- Design the outline and holes of the circuit board that is the only frame of a balloon tracker. Tracks are laid out separately.
- Datum: middle of the foot, x across, y up, in mm.
- On the front: a capacitor pack 16.8 wide, y 13.5 to 34.5, held 2 off the board by a pad, so that wires can end under it; a GPS module 10.1 x 9.7 centred at (-1, 69.8); a GPS antenna 2 wide and 7 long centred at (0, 84), which wants little board beside it.
- Wires pass through at (±7.6, 34.5) and (±7.6, 37), 0.5 thick; (4.6, 38.4) and (-2.4, 38.4), 0.6 thick; (±5.8, 2), 0.14 thick.
- A 0.12 suspension line is looped through (2.3, 85) and over the upper end, leaning 8° toward the middle. It pulls up with 2 N at worst.
- Solar cells begin at x = ±14.5. An aerial wire passes above the board at y = 93.5.
- Bare mass at most 3 g. Air down to -50 °C.
- 20 a year.

Mass sets the thickness. The outline has about 1,610 mm², so 0.8 mm FR4 weighs 2.4 g, while 1.6 mm would weigh 4.8 g. The board is etched, drilled and routed like any circuit board.

It is 20 mm wide, which leaves 1.6 mm beside the capacitor pack, and 90 mm long. From y = 72 to 78 it narrows at 45° to an 8 mm neck, so only 3 mm of board lies on each side of the antenna. The shoulders are rounded at 5 and 8 mm, and the neck ends in a half circle.

The line's hole keeps 1.25 mm of board to the neck's side and 4.25 mm to the top along the pull. Shear there is 2 / (2 x 4.25 x 0.8) = 0.3 MPa, which is negligible.

Holes are 0.8 mm for the 0.5 mm wires and 0.9 mm for all others, so the wires go in easily by hand and solder can fill round them.

The model, in CadQuery:

```python
"""Board."""

import cadquery as cq

BOARD_W, BOARD_L = 20, 90
BOARD_T = 0.8
NECK_W, SHOULDER_Y = 8, 72
NECK_R, SHOULDER_R, FOOT_R = 8, 5, 0.5
WIRE_HOLE, ROOT_HOLE = 0.9, 0.8
ROOT_X, ROOT_Y = 7.6, {"front": 37, "rear": 34.5}
LEAD_HOLES = {"plus": (4.6, 38.4), "minus": (-2.4, 38.4)}
FEED_HOLES = {"upper": (5.8, 2), "lower": (-5.8, 2)}
LINE_HOLE = (2.3, 85)  # unplated, beside the antenna, for the suspension line
LEFT, RIGHT = -1, 1

neck_y = SHOULDER_Y + (BOARD_W - NECK_W) / 2
half = [(BOARD_W / 2, 0), (BOARD_W / 2, SHOULDER_Y), (NECK_W / 2, neck_y), (NECK_W / 2, BOARD_L - NECK_W / 2)]
board = (
    cq.Workplane("XY")
    .polyline([(-x, y) for x, y in reversed(half)] + half)
    .threePointArc((0, BOARD_L), (-half[-1][0], half[-1][1]))
    .close()
    .extrude(BOARD_T)
)
for y, radius in ((0, FOOT_R), (SHOULDER_Y, SHOULDER_R), (neck_y, NECK_R)):
    board = board.edges("|Z").filter(lambda e: abs(e.Center().y - y) < 0.01).fillet(radius)

board = (
    board.faces(">Z")
    .workplane(origin=(0, 0, 0))
    .pushPoints([(side * ROOT_X, y) for side in (LEFT, RIGHT) for y in ROOT_Y.values()])
    .hole(ROOT_HOLE)
    .pushPoints([*LEAD_HOLES.values(), *FEED_HOLES.values(), LINE_HOLE])
    .hole(WIRE_HOLE)
)

result = board
```
